The elbow of a hand-posed figure is a friction hinge: an arm blade turns between two fork plates. This part is the blade's axle, and it also sets the friction. Two are required, one per elbow.

Along the axis from the blade's middle:
- Blade: −6 to 6 mm, bore 10 mm.
- On the minus side: a 2 mm washer, a 2 mm steel leaf that can shift 1.6 mm either way in its slot, then three disc springs, 10.2 mm bore, 3.63 mm high as set. They need 1,530 N from this part.
- Minus fork plate: −16 to −22 mm, with a D-hole 14.3 mm across, its flat 6.15 mm from the axis.
- On the plus side: a 2 mm washer, then a plate with a countersunk M6 × 25 screw, whose tip lies at −11.4 mm. An M6 × 6 set screw jams against it.
- Wear must be taken up by turning the screw.
- For service, the part must come out through the minus plate while the fork stays in place.

The screw has to draw something against the springs, and the blade needs a smooth axle. One turned sleeve serves as both nut and journal. It is free-cutting steel 11SMnPb30, tapped M6 right through in the same chucking and zinc plated.

The journal is 9.95 mm across and 17.5 mm long. It carries springs, leaf and washer and reaches 9.9 mm into the 12 mm blade. It ends 2.1 mm short of the far washer. The leaf can follow by only 1.6 mm, and that is the travel left for setting and wear.

The collar is 14 mm across and 8 mm long. It presses the first spring's inner edge, a line 32 mm long: 1,530 N on it is 48 N/mm. That may leave a fine ring on the collar, which does no harm under a load that hardly changes. A flat milled 6 mm from the axis slides in the D-hole, so the sleeve cannot turn with the screw. The collar is the largest diameter, so with the screw out the whole sleeve leaves through the plate.

The through thread also takes the set screw from behind, which locks the setting. Edges are broken by 0.3 mm to enter the holes.

CAD program (CadQuery, mm):

```python
"""Elbow sleeve. The blade's journal, and the nut that sets the friction: the screw draws its collar onto the springs, and a set screw locks the two.
z = 0 is the collar's face on the springs, at -13.63 from the blade's middle; z runs to the plus side.
Without the screw it slides out through the keyed plate, which frees blade, washers and springs while the fork stays in place."""

import cadquery as cq

journal_play = 0.05
elbow_journal_d = 10
sleeve_edge = 0.3
elbow_journal_l, elbow_collar_d, elbow_collar_l, elbow_flat = 17.5, 14, 8, 6  # the sleeve ends 2.1 short of the far washer, but the leaf can follow by only 1.6


def elbow_sleeve_profile():
    """(r, z) from the journal's end to the collar's back."""
    r, collar, edge = (elbow_journal_d - journal_play) / 2, elbow_collar_d / 2, sleeve_edge
    return [(r - edge, elbow_journal_l), (r, elbow_journal_l - edge), (r, 0), (collar - edge, 0), (collar, -edge), (collar, edge - elbow_collar_l), (collar - edge, -elbow_collar_l)]


sleeve = (
    cq.Workplane("XZ")
    .polyline([(0, elbow_journal_l), *elbow_sleeve_profile(), (0, -elbow_collar_l)])
    .close()
    .revolve(360, (0, 0), (0, 1))
)
flat = cq.Workplane("XY", origin=(0, elbow_flat, 0)).box(
    elbow_collar_d, elbow_collar_d, elbow_collar_l, centered=(True, False, False)
).translate((0, 0, -elbow_collar_l))
bore = cq.Workplane("XY", origin=(0, 0, -elbow_collar_l)).circle(3).extrude(elbow_collar_l + elbow_journal_l)  # M6

result = sleeve.cut(flat).cut(bore)
```
